A lifting aid pulls upward on a padded cuff round each thigh, with up to 300 N per leg in work, and this is the cuff's outer skin. The cuff's inside measures 358 mm round at its lower edge and 450 mm at its upper edge, 168 mm higher along the slope; 4 mm of foam and a 1 mm lining lie inside the skin, and tape binds all the edges. Two 25 mm closing straps are sewn to it, centred 29 and 135 mm above the lower edge, and bridge an opening at the front that a separate tongue covers on larger thighs. It gets wet with rain and sweat, and 2,000 are needed a year.

From 358 to 450 mm round in 168 mm of height is a cone of 5°. That shape also holds the cuff: the pull draws it up to where the thigh is thicker, and it lodges there.

I cut the skin from 1 mm fabric on a steel-rule die. Laid flat, the cone is an arc between radii of about 723 and 891 mm, 31° wide. A straight strip would gape at one edge.

With foam and lining inside, the outer radius is 63 mm at the bottom and 78 mm at the top. The panel covers 354° and leaves 3° open on each side of the front, a gap of about 7 mm at the lower edge, so the bound edges do not ride over each other. It is one piece, so both closing straps are sewn to unbroken cloth and their pull runs round the thigh without crossing a joint in the skin.

The part in CadQuery (millimetres):

```python
"""Cuff shell."""

import math
import cadquery as cq

CLOTH_T = 1
CUFF_R = 63
CUFF_H = 168
CUFF_TAPER = 5
CUFF_GAP = 3
CUFF_SHELL = (-CLOTH_T, 0)

# a piece of the cuff's cone: heights along its slope, degrees round it
layer, low, high, arc, middle = CUFF_SHELL, 0, CUFF_H, 360 - 2 * CUFF_GAP, 180


def cuff_section(layer, low, high):
    """A panel's section where it begins, leaning with the thigh."""
    c, s = math.cos(math.radians(CUFF_TAPER)), math.sin(math.radians(CUFF_TAPER))
    corners = [(layer[0], low), (layer[1], low), (layer[1], high), (layer[0], high)]
    return cq.Workplane("XZ").polyline([(CUFF_R + x * c + y * s, y * c - x * s) for x, y in corners]).close()


result = (
    cuff_section(layer, low, high)
    .revolve(arc, (0, 0, 0), (0, 1, 0))
    .rotate((0, 0, 0), (0, 0, 1), middle - arc / 2)
)
```
